On top of each lifting screw of a load-carrying robot, a head joins the screw, two guide shafts and the deck's ball seat. All are placed from the screw's axis. Below is the screw's 70 mm flange, with four M8 threads on a 52 mm circle, and, 85 mm to either side, the 25 mm guide shafts with M10 threads in their ends. Above, in the middle, sits a conical seat of 30 mm diameter, held by a shoulder screw with 16 mm of M10 thread. The deck's shoe, 70 x 130 mm, hangs 7.6 mm above the seat's foot and may tilt 30 mrad. As it rises, the head passes through a lid opening of 80 x 230 mm. It carries 3.9 kN down and about 0.5 kN sideways in a hard stop. 480 are made yearly.

The ball seat stands directly over the screw's flange, so the 3.9 kN passes straight through and the head hardly bends. Its real job is to hold four neighbours in line. That suits a sawn length of S355 bright flat bar, 70 x 220 x 20 mm, milled from both sides; it leaves 5 mm all round in the lid.

A recess 30.2 mm wide and 2 mm deep centres the seat. The shoe is then 5.6 mm above the head, and tilting takes about 2 mm of that. An 8 mm high M8 head would strike it, so those screws sink into 9 mm counterbores.

Underneath, two recesses 25 mm wide and 3 mm deep locate the guide shafts. With the M10 counterbores above, 6.5 mm of steel remains to clamp. The central M10 thread has 18 mm below the recess, so the shoulder screw's 16 mm does not reach the flange.

The model, in build123d:

```python
"""Jack head."""

import math
from functools import cache
from build123d import *

JACK_PCD = 52
HEAD = (70, 220, 20)
GUIDE_D = 25
GUIDE_Y = 85
GUIDE_SINK = 3
BALL_D = 30
BALL_SINK, BALL_PLAY = 2, 0.2  # the seat's recess in the jack head
CLEAR = {3: 3.4, 4: 4.5, 5: 5.5, 6: 6.6, 8: 9, 10: 11, 12: 13.5}
UP = (Align.CENTER, Align.CENTER, Align.MIN)
CUT = Mode.SUBTRACT
CENTRE = [(0, 0)]


def bolt_circle(d, count, start=0):
    turns = [math.radians(start + 360 * i / count) for i in range(count)]
    return [(d / 2 * math.cos(a), d / 2 * math.sin(a)) for a in turns]


def rod(d, z0, z1, at=CENTRE, plane=Plane.XY, mode=Mode.ADD):
    with Locations(*[plane * Pos(x, y, min(z0, z1)) for x, y in at]):
        Cylinder(d / 2, abs(z1 - z0), align=UP, mode=mode)


def drill(d, z0, z1, at=CENTRE, plane=Plane.XY):
    rod(d, z0, z1, at, plane, CUT)


def block(w, l, z0, z1, at=CENTRE, mode=Mode.ADD):
    with Locations(*[(x, y, min(z0, z1)) for x, y in at]):
        Box(w, l, abs(z1 - z0), align=UP, mode=mode)


GUIDES = [(0, -GUIDE_Y), (0, GUIDE_Y)]
JACK_FLANGE_HOLES = bolt_circle(JACK_PCD, 4, 45)
HEAD_SINKS = {8: (14, 9), 10: (17, 10.5)}  # counterbores: diameter and depth


@cache
def make_jack_head():
    with BuildPart() as head:
        block(*HEAD[:2], 0, HEAD[2])
        for d, at in ((8, JACK_FLANGE_HOLES), (10, GUIDES)):
            drill(CLEAR[d], 0, HEAD[2], at)
            drill(HEAD_SINKS[d][0], HEAD[2], HEAD[2] - HEAD_SINKS[d][1], at)
        drill(GUIDE_D, 0, GUIDE_SINK, GUIDES)
        drill(BALL_D + BALL_PLAY, HEAD[2] - BALL_SINK, HEAD[2])
        drill(10, 0, HEAD[2])
    return head.part


result = make_jack_head()
```
